The gear oil of a farm machine is drained once a year, into a pan on the floor. I want a boss for the drain plug on the back of the gear case.

The case wall is 4 mm steel with a Ø13 hole, whose axis is 12 mm above the case's floor plate. Measured from the wall's outside, the floor plate sticks out 4 mm and, with the case in its normal place, the machine's base below it 9 mm. Oil must fall clear of the base.

The plug is M12 × 1.5 with 12 mm of thread under its flange. It seals on a copper ring, 15.9 mm outside and 1.5 mm thick. Its thread must survive the joining to the wall, which has to be oil-tight. One a machine makes 1,000 a year.

Reach comes first. The boss is 26 mm long, so its mouth stands 17 mm beyond the edge of the base and the oil drops straight into the pan.

It is turned from S235 bar, which welds readily to the wall. At Ø20 it overlaps the wall by 3.5 mm all round the Ø13 hole, and it clears the floor plate below by 2 mm. That is too little to weld it on in place: a 3 mm fillet between wall and floor plate would foul the boss by 1 mm, and no torch reaches under it. So the boss must be welded all round to the loose wall first, and its 3 mm fillet ground flush where it passes the wall's lower edge by 1 mm. The seam along the floor plate is then run inside, all round the case without a break, while the case is still open. Were it inside only behind the boss, oil would creep under the wall from beside it and out below the boss. Round the thread the boss keeps a wall of 4 mm.

The M12 × 1.5 thread is at the outer end only, 13 mm deep. The plug enters 12 − 1.5 = 10.5 mm, so it cannot bottom before its ring is squeezed. The other 13 mm is a plain Ø10.5 bore, which keeps the thread away from the weld's heat. Tapping after welding removes what distortion is left.

A 1.5 mm chamfer on the mouth leaves a flat face of Ø17, enough for the 15.9 mm copper ring.

The model, in CadQuery:

```python
"""Plug boss."""

import cadquery as cq

SOCKET_D = 20
PLUG_D = 12
PLUG_BOSS = 26
PLUG_TAP = 13

height = PLUG_BOSS

result = (
    cq.Workplane("XY")
    .circle(SOCKET_D / 2)
    .extrude(height)
    .faces(">Z")
    .edges()
    .chamfer(1.5)
    .faces(">Z")
    .workplane(origin=(0, 0, height))
    .cboreHole(PLUG_D - 1.5, PLUG_D, PLUG_TAP)
)
```
